A robot's large plastic side cover is held along its lower front edge, and this part supports its side panel low down toward the rear, about 80 mm above the cover's lower edge, so that it does not drum or sag. It stands on the outer face of a 20 mm steel plate, in an M8 through thread, and the panel's inner face is 141 mm away; the panel is 4 mm thick and is fixed by one M5 screw from outside. The load is the panel's shaking and an occasional push by hand, the cover comes off for service while this part stays, and 240 are needed a year.

The load is light but the distance is long, so a plain 16 mm round post of 6061 will do. It is made from drawn bar whose outside stays as bought; only the ends are turned.

The body is 141 mm long, exactly the space between plate and panel, so the cover's screw does not bend the panel in or out. One end carries an M8 stud, 16 mm long in all, within the plate's 20 mm. A 3 mm neck of 6 mm diameter behind the thread lets the 16 mm shoulder seat flat on the plate, and this broad face, rather than the thread, resists sideways pushes.

The other end has an M5 thread 12 mm deep for the panel's screw. A 6 mm cross hole, 30 mm from that end, takes a tommy bar. The post can be tightened firmly and will not unscrew when the cover is taken off.

The part in CadQuery (millimetres):

```python
"""Cover post."""

import cadquery as cq

LEAD_IN = 0.5  # chamfer on the edges of turned pieces
PITCH = {3: 0.5, 4: 0.7, 5: 0.8, 6: 1, 8: 1.25, 10: 1.5, 12: 1.75, 16: 1.5, 20: 1.5, 30: 1.5, 32: 1.5}
CHEEK_Y, CHEEK_T = 116, 20  # inner face
POST_D = 16
CHEEK_OUT = CHEEK_Y + CHEEK_T
COVER_PANEL = 281
COVER_WALL = 4


def tapped(body, size, depth):
    """Blind thread in the top face; the core hole runs three pitches deeper."""
    body = body.faces(">Z").workplane(origin=(0, 0, 0)).hole(size, depth)
    return body.faces(">Z").workplane(origin=(0, 0, 0)).hole(size - PITCH[size], depth + 3 * PITCH[size])


length = COVER_PANEL - COVER_WALL - CHEEK_OUT
post = (
    cq.Workplane("XZ")
    .polyline([
        (0, -16),
        (4 - LEAD_IN, -16),
        (4, -16 + LEAD_IN),
        (4, -3),
        (3, -3),
        (3, 0),
        (POST_D / 2 - LEAD_IN, 0),
        (POST_D / 2, LEAD_IN),
        (POST_D / 2, length - LEAD_IN),
        (POST_D / 2 - LEAD_IN, length),
        (0, length),
    ])
    .close()
    .revolve(360, (0, 0, 0), (0, 1, 0))
)
post = tapped(post, 5, 12)
tommy_hole = cq.Workplane("XZ", origin=(0, 0, length - 30)).circle(6 / 2).extrude(POST_D, both=True)
post = post.cut(tommy_hole)  # for a tommy bar

result = post
```
